The front of our wall-mounted motor starter needs a cover that takes knocks from trolleys and keeps out water jets (IP65). It comes off with a screwdriver.

Sizes in mm from the centre of the wall face; x right, y up, z off the wall.

- Base: a box 162 × 275 with a 1 thick flange, 180.8 × 308.8 and tapered at the ends, its front at z 72.8. M5 screws at x 0, y ±147.5.
- Gasket on that flange: 2.7 thick when closed.
- Two button bezels at x 37, y 7.5 and −36. They rest on the outer face, at z 150. Each passes a cup of 26.2 × 35.4 through it, with a barb 8 wide and 1.2 proud on the middle of each side. The bezels cover 35 × 43.4.
- Lamp: M10 thread at x 34, y 91. Its metal body is earthed through its nut, 13 across flats, on the cover's inner face.
- Earth: M6 stud inside, at x 54, y 52.

Buttons are pressed with up to 25 N. Mass: 1.2 kg at most. Yearly need: 20,000.

A moulded cover can crack where steel only dents, so I deep draw this one from 1 mm DC01 and powder coat it. About 0.12 m² of sheet weighs 0.12 × 7.85 = 0.94 kg. Drawn in one piece, it has no seams to seal.

The rim's underside lies at z 75.5, which gives the gasket its 2.7 mm. From there a skirt runs back to z 62, or 9.8 mm past the flange's rear face, so a jet strikes steel before it reaches the foam. The skirt clears the flange by 0.6 mm all round.

All openings are pierced after drawing, so they keep their shape. The button cut-outs are 26.5 × 35.7 mm, 0.15 mm clear of the cup on each side. Notches 9 mm wide let the barbs through with 0.3 mm to spare, and the bezels still cover them by at least 2.5 mm. Between the two cut-outs 5.1 mm of steel remains. The lamp hole is 10.2 mm and the screw holes are 5.5 mm.

An M6 × 25 stud with a flange of 14 × 2 mm is welded inside at x 54, y 52 before coating. Plain sheet would give the earth lead nothing to fasten to, and a loose live wire could then make the whole cover live. The weld needs no hole that water could enter. The stud adds 8 g, which brings the cover to 0.95 kg. Mask its thread and flange, and a 16 mm circle round the lamp hole on the inside, because powder there would cut off the earth of the cover or the lamp.

The model, in FreeCAD:

```python
"""Cover."""

import FreeCAD as App
import Part
from FreeCAD import Vector

SHEET = 1
SHELL_W, SHELL_H, SHELL_R, SHELL_BOW = 162, 275, 22, 2.5
RIM_W, RIM_H, RIM_R, RIM_CORNER, EAR_W, EAR_R = 184, 312, 26, (85, 137), 88, 10
SKIRT_Z = 62
RIM_Z = 76.5
FACE_Z = 150
NECK_R = 3
FACE_R = 8
COVER_SCREWS, COVER_HOLE = [(0, s * 147.5) for s in (1, -1)], 5.5
BUTTON_X, START_Y, STOP_Y = 37, 7.5, -36
BUTTONS = [(BUTTON_X, START_Y), (BUTTON_X, STOP_Y)]
SLOT_L = 9
CUP = (26.2, 35.4)
NOTCH = 1.5
CUTOUT = [(CUP[0] + 0.3, CUP[1] + 0.3), (CUP[0] + 2 * NOTCH, SLOT_L), (SLOT_L, CUP[1] + 2 * NOTCH)]  # notched for the barbs
LAMP = (34, 91)
LAMP_HOLE = 10.2
COVER_EARTH, EARTH_D, EARTH_T, EARTH_L = (54, 52), 14, 2, 25  # stud M6 with a flange, welded on before coating
SIDES = (1, -1)


def upright(part):
    return [e for e in part.Edges if e.BoundBox.ZLength > 0.1]


def hole(part, size, z0, z1, at, r=0):
    """size: a diameter or (width, height). r rounds its corners."""
    for x, y in at:
        if isinstance(size, tuple):
            w, h = size
            tool = Part.makeBox(w, h, z1 - z0, Vector(x - w / 2, y - h / 2, z0))
        else:
            tool = Part.makeCylinder(size / 2, z1 - z0, Vector(x, y, z0))
        if r:
            tool = tool.makeFillet(r, upright(tool))
        part = part.cut(tool)
    return part


def level(part, z):
    flat = [f for f in part.Faces if f.BoundBox.ZLength < 0.01]
    return min(flat, key=lambda f: abs(f.CenterOfMass.z - z))


def shell_outline(inset):
    x, y, z = SHELL_W / 2 - SHELL_BOW, SHELL_H / 2, SKIRT_Z
    edges = []
    for k in SIDES:
        edges.append(Part.Arc(Vector(k * x, -k * y, z), Vector(k * SHELL_W / 2, 0, z), Vector(k * x, k * y, z)).toShape())
        edges.append(Part.makeLine(Vector(k * x, k * y, z), Vector(-k * x, k * y, z)))
    block = Part.Face(Part.Wire(edges)).extrude(Vector(0, 0, 10))
    block = block.makeFillet(SHELL_R, upright(block))
    outline = level(block, z)
    return outline.makeOffset2D(-inset) if inset else outline


def rim_outline(inset):
    x, y = RIM_CORNER
    z = SKIRT_Z
    edges = []
    for k in SIDES:
        edges.append(Part.Arc(Vector(k * x, -k * y, z), Vector(k * RIM_W / 2, 0, z), Vector(k * x, k * y, z)).toShape())
        edges += Part.makePolygon([
            Vector(k * x, k * y, z),
            Vector(k * EAR_W / 2, k * RIM_H / 2, z),
            Vector(-k * EAR_W / 2, k * RIM_H / 2, z),
            Vector(-k * x, k * y, z),
        ]).Edges
    block = Part.Face(Part.Wire(edges)).extrude(Vector(0, 0, 10))
    block = block.makeFillet(RIM_R, [e for e in upright(block) if abs(e.CenterOfMass.y) < y + 1])
    block = block.makeFillet(EAR_R, [e for e in upright(block) if abs(e.CenterOfMass.y) > RIM_H / 2 - 1])
    outline = level(block, z)
    return outline.makeOffset2D(-inset) if inset else outline


def cover_form(inset):
    """All that lies behind the cover's outer skin (inset 0) or its inner skin (inset SHEET)."""
    rim = rim_outline(inset).extrude(Vector(0, 0, RIM_Z - inset - SKIRT_Z))
    shell = shell_outline(inset).extrude(Vector(0, 0, FACE_Z - inset - SKIRT_Z))
    form = rim.fuse(shell).removeSplitter()
    form = form.makeFillet(FACE_R - inset, level(form, FACE_Z).Edges)
    ledge = level(form, RIM_Z)
    neck = [w for w in ledge.Wires if not w.isSame(ledge.OuterWire)][0]
    form = form.makeFillet(NECK_R + inset, neck.Edges)
    return form.makeFillet(NECK_R - inset, level(form, RIM_Z).OuterWire.Edges)


cover = cover_form(0).cut(cover_form(SHEET))
for size in CUTOUT:
    cover = hole(cover, size, FACE_Z - SHEET, FACE_Z, BUTTONS, r=0.5)
cover = hole(cover, LAMP_HOLE, FACE_Z - SHEET, FACE_Z, [LAMP])
cover = hole(cover, COVER_HOLE, RIM_Z - SHEET, RIM_Z, COVER_SCREWS)

# earth stud: its flange lies on the inner face, its thread points to the wall
flange_z = FACE_Z - SHEET - EARTH_T
cover = cover.fuse(Part.makeCylinder(EARTH_D / 2, EARTH_T, Vector(*COVER_EARTH, flange_z)))
cover = cover.fuse(Part.makeCylinder(3, EARTH_L, Vector(*COVER_EARTH, flange_z - EARTH_L)))

result = cover.removeSplitter()
Part.show(result)
```
